Carry an ultrasonic module on an upside-down micro servo, so that it pans 90° each way on a small indoor robot. Measured from the pan axis, the servo's body, 22.8 x 12.2 mm, is centred 5.3 mm forward; its ears rest on this piece, with M2 screws 27.8 mm apart. The module is a 45 x 20 mm board facing forward, with two cans, 16 mm across, 12 mm long and 25 mm apart, and M1.4 screws at 40.6 x 16.8 mm. On its front it also has a 10.4 x 3.8 mm crystal 7.2 mm below centre and solder points 8.4 mm above. Driving into a wall puts 16 N on the cans. Yearly need: 3,000.

One plate must lie flat for the servo and another stand upright for the module. A single piece of 2 mm acrylic, laser-cut and bent once while hot, does both without a mould or a joint.

The upright is 47 mm wide and 30.5 mm high, with the module's centre 17 mm above the underside. Its holes pass the cans, the crystal and the solder points, so the board lies flat against its back. It stands 33.5 mm ahead of the axis, which leaves 13 mm between board and servo body for chips and nuts.

The foot narrows to 22 mm behind the module. Its weak place is beside the servo's window, where two strips of 4.65 mm remain. The bump makes 16 × 16 = 256 N mm at the front screw and about 235 at the strips: 235 / 6.2 mm³ = 38 MPa, against about 70 for acrylic. The ear screws pass through 2.4 mm holes.

The model, in build123d:

```python
"""Head bracket. The origin lies on the pan axis, on the underside."""

from build123d import *

M2_CLEAR = 2.4
SERVO_L = 22.8
SERVO_W = 12.2
SERVO_HOLES = 27.8
SERVO_AXIS = 6.1
SERVO_MID = SERVO_AXIS - SERVO_L / 2
BRACKET_T, BRACKET_R, BRACKET_W, BRACKET_H, BRACKET_CORNER_R = 2, 2.5, 47, 30.5, 4.5
BRACKET_FRONT, BRACKET_REAR, BRACKET_TAIL = -33.5, 14, 22  # front and rear from the pan axis, and the tail's width
SONAR_Z = 17
SONAR_SCREWS = (40.6, 16.8)
SONAR_CAN_D = 16
SONAR_CAN_PITCH = 25
CRYSTAL, CRYSTAL_Z, SONAR_WINDOW, SONAR_PINS_Z = (10.4, 3.8), -7.2, (10.4, 3.8), 8.4


def outline(points, plane=Plane.XY):
    """A closed outline; a third number rounds that corner."""
    with BuildSketch(plane) as sketch:
        with BuildLine():
            Polyline(*[p[:2] for p in points], close=True)
        make_face()
        for x, y, radius in [p for p in points if len(p) > 2]:
            fillet(sketch.vertices().sort_by_distance((x, y, 0))[0], radius)
    return sketch.sketch


def both_sides(half):
    """The corners of an outline that is symmetric about x = 0, from those of its +x half."""
    return [*half, *[(-p[0], *p[1:]) for p in reversed(half)]]


def bend_section(plane, centre, radius, thickness, quadrant):
    """The quarter ring of a square bend; quadrant: the signs of its way from the centre."""
    with BuildSketch(plane) as section:
        with Locations(centre):
            Circle(radius + thickness)
            Circle(radius, mode=Mode.SUBTRACT)
            Rectangle(2 * (radius + thickness), 2 * (radius + thickness), align=[Align.MIN if q > 0 else Align.MAX for q in quadrant], mode=Mode.INTERSECT)
    return section.sketch


BRACKET_BEND = BRACKET_R + BRACKET_T
SERVO_SCREWS = [(0, SERVO_MID + way * SERVO_HOLES / 2) for way in (-1, 1)]


def bracket_front():
    with BuildSketch() as front:
        add(outline(both_sides([(BRACKET_W / 2, BRACKET_BEND), (BRACKET_W / 2, BRACKET_H, BRACKET_CORNER_R)])))
        with Locations((0, SONAR_Z)):
            with GridLocations(SONAR_CAN_PITCH, 0, 2, 1):
                Circle(SONAR_CAN_D / 2 + 0.35, mode=Mode.SUBTRACT)
            with GridLocations(*SONAR_SCREWS, 2, 2):
                Circle(0.9, mode=Mode.SUBTRACT)  # clears M1.4
            with Locations((0, CRYSTAL_Z)):
                SlotOverall(CRYSTAL[0] + 0.6, CRYSTAL[1] + 0.6, mode=Mode.SUBTRACT)
            with Locations((0, SONAR_PINS_Z)):
                RectangleRounded(*SONAR_WINDOW, 0.4, mode=Mode.SUBTRACT)
    return front.sketch


def bracket_foot():
    root = BRACKET_FRONT + BRACKET_BEND
    with BuildSketch() as foot:
        add(outline(both_sides([(BRACKET_W / 2, root), (BRACKET_W / 2, root + 3, 3), (BRACKET_TAIL / 2, root + 12, 5), (BRACKET_TAIL / 2, BRACKET_REAR, BRACKET_CORNER_R)])))
        with Locations((0, SERVO_MID)):
            RectangleRounded(SERVO_W + 0.5, SERVO_L + 0.5, 0.5, mode=Mode.SUBTRACT)
        with Locations(*SERVO_SCREWS):
            Circle(M2_CLEAR / 2, mode=Mode.SUBTRACT)
    return foot.sketch


with BuildPart() as bracket:
    extrude(bracket_foot(), BRACKET_T, dir=(0, 0, 1))
    extrude(bend_section(Plane.YZ, (BRACKET_FRONT + BRACKET_BEND, BRACKET_BEND), BRACKET_R, BRACKET_T, (-1, -1)), BRACKET_W / 2, both=True)
    extrude(Plane.XZ.offset(-BRACKET_FRONT) * bracket_front(), BRACKET_T, dir=(0, 1, 0))

result = bracket.part
```
